Two crossed handles of a hand tool turn on this pin through 12° at each squeeze, for about 30,000 squeezes. The inner handle has two cheeks, 2 mm thick, with outer faces 12 mm apart. The outer handle's cheeks, also 2 mm, lie over them with a 0.2 mm gap a side, so the stack is 16.4 mm wide. All four holes are 6 mm.

The worst load is a jam: 300 N from the hand and 1,030 N from the dies meet here, 1,330 N in all, shared by the two sides. The handles must stay free to turn and must not be clamped. Keep within 12 mm of the stack's middle plane at either end. It goes in from the front once the handles are threaded together, with both sides accessible. Volume is 50,000 a year; sites are damp.

A headed pin with a clip holds the stack without squeezing it, which a riveted pin would tend to do. It is cold-headed 42CrMo4, hardened and ground, then blackened.

The shank is 5.96 mm, for 0.04 mm of play in the holes. Strength isn't the limit: 665 N a side over 27.9 mm² is 24 MPa in shear, and the 2.2 mm offset between cheeks adds about 70 MPa in bending. Hardness is there for wear.

The head is 7.5 mm across and 1.2 mm high, enough to bear on the cheek. At the other end a groove, 5 mm in diameter and 0.75 mm wide, takes a standard 0.7 mm E-clip. Head and clip are 16.7 mm apart, so the stack has 0.3 mm of end play. The tail is chamfered by 0.3 mm to enter the holes. The ends lie 9.6 and 10.2 mm from the middle plane.

The part in FreeCAD (millimetres):

```python
"""Pivot pin."""

import FreeCAD as App
import Part
from FreeCAD import Vector

PLAY = 0.2  # between faces that pass each other
PIVOT_D = 6
PIVOT_HEAD = 7.5
HEAD_H = 1.2
PIN_PLAY = 0.04
PIVOT_CLIP = (5, 11, 0.7)
SHEET = 2
HALF = 6
STEP = SHEET + PLAY
LEVER_HALF = HALF + STEP


def pin(d, head, grip, clip):
    """A pin along Z, with z = 0 under the head, and a groove for the clip."""
    r, neck, low = (d - PIN_PLAY) / 2, clip[0] / 2, -grip - clip[2] - 0.05
    cap = Part.makeCylinder(head / 2, HEAD_H)
    rim = [e for e in cap.Edges if e.BoundBox.ZMin > HEAD_H - 0.01]
    cap = cap.makeFillet(0.7, rim)
    shank = Part.makeCylinder(r, grip, Vector(0, 0, -grip))
    groove = Part.makeCylinder(neck, -grip - low, Vector(0, 0, low))
    collar = Part.makeCylinder(r, 0.8, Vector(0, 0, low - 0.8))
    tip = Part.makeCone(r - 0.3, r, 0.3, Vector(0, 0, low - 1.1))
    return cap.multiFuse([shank, groove, collar, tip]).removeSplitter()


END_PLAY = 0.15  # under a pin's head and under its clip

result = pin(PIVOT_D, PIVOT_HEAD, 2 * (LEVER_HALF + END_PLAY), PIVOT_CLIP)
Part.show(result)
```
